A tiny 3.7 V motor drives the first planetary stage of a toy gearbox through this gear.
- Motor shaft: 0.8 mm across, with a flat 0.1 mm deep. It continues beyond the gear into a bearing, so it must pass right through.
- It meshes with three 12-tooth planets, module 0.3, 25 degree pressure angle, 1.8 mm wide, whose centres stand 3.15 mm from the shaft's axis.
- It has 2.0 mm between a turning disc and a fixed wall.
- 16,300 rpm. Stalled, it passes about 0.5 mN m, in either direction.
- It is pushed in blind between the planets, so it has to find their teeth.
- Greased, in a closed case, with no service; 40,000 a year.

The centre distance sets the tooth count: 2 x 3.15 / 0.3 = 21, less the planet's 12, leaves 9 teeth. The gear is 3.2 mm across and 1.8 mm long, so it has 0.1 mm of air at each end.

The bore repeats the shaft's flat and is 0.02 mm smaller, so the gear is simply pressed on. The flat takes the torque both ways, and the fit only has to keep the gear in place. Between bore and tooth roots about 0.6 mm of wall remains.

Both ends of the teeth fall away by 0.25 mm outside a narrow land round the bore. These bevels let the teeth slip into mesh as the gear goes in between the planets.

Nylon is tough at this size and runs quietly in grease. Injection moulding needs a pin gate here: it breaks off on one bevel, below the end land and clear of the flanks, so its stub rubs on nothing.

The model, in build123d:

```python
"""Pinion."""

import functools
import math
from build123d import *

PLAY = 0.1  # half of it carries the bevels out past the tooth tips
MODULE, PRESSURE_ANGLE, BACKLASH = 0.3, 25, 0.03
ADDENDUM, DEDENDUM = 0.9 * MODULE, 1.15 * MODULE
SUN_TEETH = 9
PLANET_FACE = 1.8
TOOTH_BEVEL, THRUST_LAND = 0.25, 0.3  # the teeth's ends fall away from a land round the bore, and so find their mesh
SPINDLE_D = 0.8
SHAFT_FLAT = 0.1
PINION_GRIP = 0.02
SIDES = (-1, 1)


def turned(points):
    """A solid of revolution about z from (radius, z) corners."""
    with BuildPart() as part:
        with BuildSketch(Plane.XZ):
            Polygon(*points, align=None)
        revolve(axis=Axis.Z)
    return part.part


def involute(module, teeth, tip_r, root_r, thinning, angle=20):
    """The outline of a spur gear with a tooth on +x."""
    pitch_r = module * teeth / 2
    base_r = pitch_r * math.cos(math.radians(angle))
    inv = lambda r: math.tan(a := math.acos(min(base_r / r, 1))) - a
    half = lambda r: math.degrees((math.pi * module / 2 - thinning) / (2 * pitch_r) + inv(pitch_r) - inv(r))
    at = lambda r, degrees: Vector(r, 0).rotate(Axis.Z, degrees)
    foot_r = max(base_r, root_r)
    flank = (foot_r, (foot_r + tip_r) / 2, tip_r)
    with BuildSketch() as sketch:
        with BuildLine():
            for k in range(teeth):
                middle, step = 360 * k / teeth, 360 / teeth
                for side in SIDES:
                    ThreePointArc(*(at(r, middle + side * half(r)) for r in flank))
                    if foot_r > root_r:
                        Line(at(root_r, middle + side * half(foot_r)), at(foot_r, middle + side * half(foot_r)))
                ThreePointArc(at(tip_r, middle - half(tip_r)), at(tip_r, middle), at(tip_r, middle + half(tip_r)))
                ThreePointArc(at(root_r, middle + half(foot_r)), at(root_r, middle + step / 2), at(root_r, middle + step - half(foot_r)))
        make_face()
    return sketch.sketch


@functools.cache
def small_gear(teeth, bore):
    """Solid, up from z = 0, with the teeth's ends bevelled outside the land round this bore."""
    r, land = MODULE * teeth / 2, bore / 2 + THRUST_LAND
    rim = r + ADDENDUM + PLAY / 2
    with BuildPart() as part:
        extrude(involute(MODULE, teeth, r + ADDENDUM, r - DEDENDUM, BACKLASH, PRESSURE_ANGLE), amount=PLANET_FACE)
        add(turned([(0, 0), (land, 0), (rim, TOOTH_BEVEL), (rim, PLANET_FACE - TOOTH_BEVEL), (land, PLANET_FACE), (0, PLANET_FACE)]), mode=Mode.INTERSECT)
    return part.part


def flatted(d):
    """The section of the motor's shaft end, and of the pinion's bore."""
    with BuildSketch() as sketch:
        Circle(d / 2)
        with Locations((d / 2 - SHAFT_FLAT, 0)):
            Rectangle(d, d, align=(Align.MIN, Align.CENTER), mode=Mode.SUBTRACT)
    return sketch.sketch


with BuildPart() as part:
    add(small_gear(SUN_TEETH, SPINDLE_D))
    extrude(flatted(SPINDLE_D - PINION_GRIP), amount=PLANET_FACE, mode=Mode.SUBTRACT)

result = part.part
```
